The gripper of a moulding robot needs a backbone that everything else bolts to. Positions count from the robot's tool face. It starts on a plate at 20 mm, held by one central M8 screw and by brackets whose M6 bolt passes upright at 44 mm. Suction heads hang on arms that leave sideways at 195, 225, 420 and 450 mm, each on an M8 screw. M6 bolts hold the rest: sideways at 77 and 119 mm for a hose clamp and at 475 and 517 mm for a sprue gripper; upright at 105 and 147 mm for the other one, at 345 and 400 mm for the vacuum unit and at 463 mm for an air block. Count on 16 kg centred at 150 mm. Customers will alter it for other parts. 300 a year.

Customers will drill this beam again, so it should be a common stock section: 30 by 30 mm aluminium profile with 6 mm slots, sawn to 515 mm. The last bolt sits at 517 mm and the beam ends at 535 mm.

At the plate the load makes 157 N × 0.13 m = 20 Nm. The section modulus is about 2900 mm³, so the stress is 7 MPa, and the tip sinks about 0.2 mm.

The profile's own core bore, 6.75 mm, is the right size to tap M8, so the end thread needs no drilling. All cross holes run through the middle of the slots. There the section is already open, and the 6.6 mm and 9 mm holes take little from it. They go right through, so each part is held by a plain bolt and can be moved by drilling new holes. Behind its 2 mm lips the slot is 14 mm wide, and a bare head or nut would bend them. Wherever one bears on the beam it needs a large washer that bridges the slot, 18 mm across for M6 and 24 mm for M8.

The part in CadQuery (millimetres):

```python
"""Gripper beam."""

import cadquery as cq

CLEAR = {6: 6.6, 8: 9}
CHANGER_T = 10
BAR = 30
BEAM_END = 535
BEAM_START = 2 * CHANGER_T
BRACKET_HOLE = 24
CROSS_ARMS = [195, 225, 420, 450]  # x
HOSE_CLAMP_X = 98
HOSE_CLAMP_SCREWS = (-21, 21)
HOLDER_X = (126, 496)
HOLDER_BOLTS = (-21, 21)
EJECTOR_SCREWS = (345, 400)
DISTRIBUTOR_X = 463
HOSE_BOLTS = [(HOSE_CLAMP_X + v, 0) for v in HOSE_CLAMP_SCREWS]
REAR_BOLTS, FRONT_BOLTS = ([(x + v, 0) for v in HOLDER_BOLTS] for x in HOLDER_X)
UPRIGHT_BOLTS = REAR_BOLTS + [(x, 0) for x in (BEAM_START + BRACKET_HOLE, *EJECTOR_SCREWS, DISTRIBUTOR_X)]
END_THREAD_D, END_THREAD_DEPTH = 8, 17

BAR_SIDE = [(15, -13.5), (15, -3.1), (13, -3.1), (13, -7), (10.5, -7), (7, -3.5), (7, 3.5), (10.5, 7), (13, 7), (13, 3.1), (15, 3.1), (15, 13.5)]
BAR_SECTION = [(c * u - s * v, s * u + c * v) for c, s in ((1, 0), (0, 1), (-1, 0), (0, -1)) for u, v in BAR_SIDE]
BAR_BORE = 6.75  # also the core of the end thread

beam = (
    cq.Workplane("YZ", origin=(BEAM_START, 0, 0))
    .polyline(BAR_SECTION)
    .close()
    .moveTo(0, 0)
    .circle(BAR_BORE / 2)
    .extrude(BEAM_END - BEAM_START)
)

# end thread
end_thread = cq.Workplane("YZ", origin=(BEAM_START, 0, 0)).circle(END_THREAD_D / 2).extrude(END_THREAD_DEPTH)

# cross arm screws
cross_arm_screws = (
    cq.Workplane("XZ")
    .pushPoints([(x, 0) for x in CROSS_ARMS])
    .circle(CLEAR[8] / 2)
    .extrude(BAR, both=True)
)

# hose clamp bolts and holder bolts
side_bolts = (
    cq.Workplane("XZ")
    .pushPoints(HOSE_BOLTS + FRONT_BOLTS)
    .circle(CLEAR[6] / 2)
    .extrude(BAR, both=True)
)

# upright bolts
upright_bolts = (
    cq.Workplane("XY")
    .pushPoints(UPRIGHT_BOLTS)
    .circle(CLEAR[6] / 2)
    .extrude(BAR, both=True)
)

result = beam.cut(end_thread).cut(cross_arm_screws).cut(side_bolts).cut(upright_bolts)
```
